- What it does: a hand knob turns it to shift a welding head along a rail. Heights are from the rack's middle.
- Rack: module 0.6, 8 wide, pitch line 5.4 from the pinion's axis.
- Housing: a bore of 8 from −4.6 downward; above, a bore of 12.5 through which the pinion is dropped in. A bush with an 8 bore then fills that bore from 5 to 26.
- Knob: bore 8, from 76 to 92, with a set screw at 83; its grip's middle is at 96.5.
- Moving load: 130 N at the rack with the rail upright.
- Misuse: a hand leaning on the knob, 150 N sideways.
- Exposed to spatter. 300 a year.

Eighteen teeth of module 0.6 give the 5.4 pitch radius, and one turn moves the head π × 10.8 = 34 mm. The tip circle is 12, so the toothed part passes down the 12.5 bore. Gear and stem are one piece, because a separate gear would leave a thin wall over an 8 mm stem.

Moving the head takes only 130 N × 5.4 mm = 0.7 N m. The hand on the knob is the real load: 150 N × 70.5 mm above the bush gives 10.6 N m, or about 215 MPa in the stem. Quenched and tempered 42CrMo4 carries that several times over, so the stem won't stay bent.

The stem is turned to 7.96 for a running fit in both bores. An 8 mm pilot below the teeth supports the gear from its other side. The teeth are 9 wide and cover the rack. A flat 0.5 deep, from 78 to the top, takes the set screw.

The model, in CadQuery:

```python
"""Cross pinion."""

from math import acos, cos, pi, radians, sin, tan
import cadquery as cq

LEAD_IN = 0.4
RUN = 0.04
SHAFT_D, FLAT = 8, 0.5
BACKLASH = 0.08
PINION_TEETH = 18
PINION_W = 9
STEM_TOP = 92
CROSS_M = 0.6
PINION_PILOT = 8
KNOB_BORE_L = 16


def teeth(module, count, backlash, z):
    """Involute outline, 20 degrees, with a tooth on +x."""
    pitch_r = module * count / 2
    base_r, root_r, tip_r = pitch_r * cos(radians(20)), pitch_r - 1.25 * module, pitch_r + module
    mid_r = base_r + 0.4 * (tip_r - base_r)
    involute = lambda r: tan(acos(base_r / r)) - acos(base_r / r)
    half = lambda r: (pi * module / 2 - backlash) / (2 * pitch_r) + involute(pitch_r) - involute(r)
    polar = lambda r, a: (r * cos(a), r * sin(a))
    outline = cq.Workplane("XY", origin=(0, 0, z)).moveTo(*polar(root_r, -half(base_r)))
    for k in range(count):
        a = 2 * pi * k / count
        if k > 0:
            outline = outline.lineTo(*polar(root_r, a - half(base_r)))
        outline = (
            outline.lineTo(*polar(base_r, a - half(base_r)))
            .threePointArc(polar(mid_r, a - half(mid_r)), polar(tip_r, a - half(tip_r)))
            .lineTo(*polar(tip_r, a + half(tip_r)))
            .threePointArc(polar(mid_r, a + half(mid_r)), polar(base_r, a + half(base_r)))
            .lineTo(*polar(root_r, a + half(base_r)))
        )
    return outline.close()


def flat(z0, z1):
    """The flat on an 8 mm shaft that a set screw bears on."""
    return cq.Workplane("XY", origin=(SHAFT_D / 2 - FLAT, 0, z0)).box(
        SHAFT_D / 2 + FLAT, 2 * SHAFT_D, z1 - z0, centered=(False, True, False)
    )


STEM_BOTTOM = -PINION_W / 2 - PINION_PILOT

stem = (
    cq.Workplane("XY", origin=(0, 0, STEM_BOTTOM))
    .circle((SHAFT_D - RUN) / 2)
    .extrude(STEM_TOP - STEM_BOTTOM)
    .faces("<Z or >Z")
    .edges()
    .chamfer(LEAD_IN)
)

pinion = (
    stem.union(teeth(CROSS_M, PINION_TEETH, BACKLASH, -PINION_W / 2).extrude(PINION_W))
    .cut(flat(STEM_TOP - KNOB_BORE_L + 2, STEM_TOP))
)

result = pinion
```
